The robot's elbow reducer needs a seat inside its housing, a steel tube of 254 mm outside and 223 inside. The tube is already welded to the arm.

Datum: the tube's axis and lower end. The reducer comes in from above and its flange, 221 across, must rest 22 above the datum. Below the flange it has a 184 mm spigot, 24 long, that centres it. Twelve M8 screws of grade 10.9 on a 204 mm circle, the first 15° off the arm's centre line, come through the flange and reach 17 below it. The turning hub of the forearm starts 7 below the tube's end, and a rubber lip runs on that end face.

The forearm with its load tilts the joint by 2.1 kN m, and the drive twists it by up to 2,250 N m. The reducer must sit square to the tube. 60 a year.

Tube bore and spigot leave a ring less than 20 mm wide, so the seat is a ring of S235, laser cut and turned to 222.6 mm. That drops into the tube with 0.4 mm for welding.

Finished, it is 22 mm thick and ends flush with the tube. The M8 screws get 17 mm of thread, and the lip's running face stays free. Tilt loads the worst screw by 4 × 2,100 / (12 × 0.204) = 3.4 kN, small for an M8. Friction under twelve screws at 25 kN each holds 12 × 25 × 0.12 × 0.102 = 3.7 kN m, more than the drive's peak.

Both outer edges have a bevel for the welds, 3 mm below and 5 mm above. Welding pulls the ring out of true, so the upper face, the 184 mm bore and the threads are finished in the welded arm. The face is cut out to the tube's wall, weld included, so that the 221 mm flange lies flat. A ring made to the finished size would leave nothing to cut. So it goes into the tube 24 mm thick, the extra 2 mm on top, with a 180 mm bore and no screw holes. The last cut takes the upper bevel from 5 mm to 3. The program builds the ring as it is welded in, and keeps the finished seat beside it for the boring mill.

CAD program (FreeCAD, mm):

```python
"""Elbow seat."""

import FreeCAD as App
import Part
from FreeCAD import Vector

WELD_GAP, WELD_BEVEL = 0.4, 3  # a ring that is welded into a tube
ELBOW_REDUCER_SPIGOT = 184
ELBOW_BORE = 223
ELBOW_SEAT_T = 22
SEAT_STOCK = 2  # on the upper face and all round the bore, for the last cut in the welded arm


def make_elbow_seat_blank():
    """The ring as it is welded into the tube, with stock to cut and no screw holes yet."""
    height = ELBOW_SEAT_T + SEAT_STOCK
    blank = Part.makeCylinder((ELBOW_BORE - WELD_GAP) / 2, height)
    lower = [e for e in blank.Edges if e.CenterOfMass.z < 0.01]
    blank = blank.makeChamfer(WELD_BEVEL, lower)
    upper = [e for e in blank.Edges if e.CenterOfMass.z > height - 0.01]
    blank = blank.makeChamfer(WELD_BEVEL + SEAT_STOCK, upper)
    bore = Part.makeCylinder(ELBOW_REDUCER_SPIGOT / 2 - SEAT_STOCK, height + 2, Vector(0, 0, -1))
    return blank.cut(bore)


result = make_elbow_seat_blank()
Part.show(result)
```
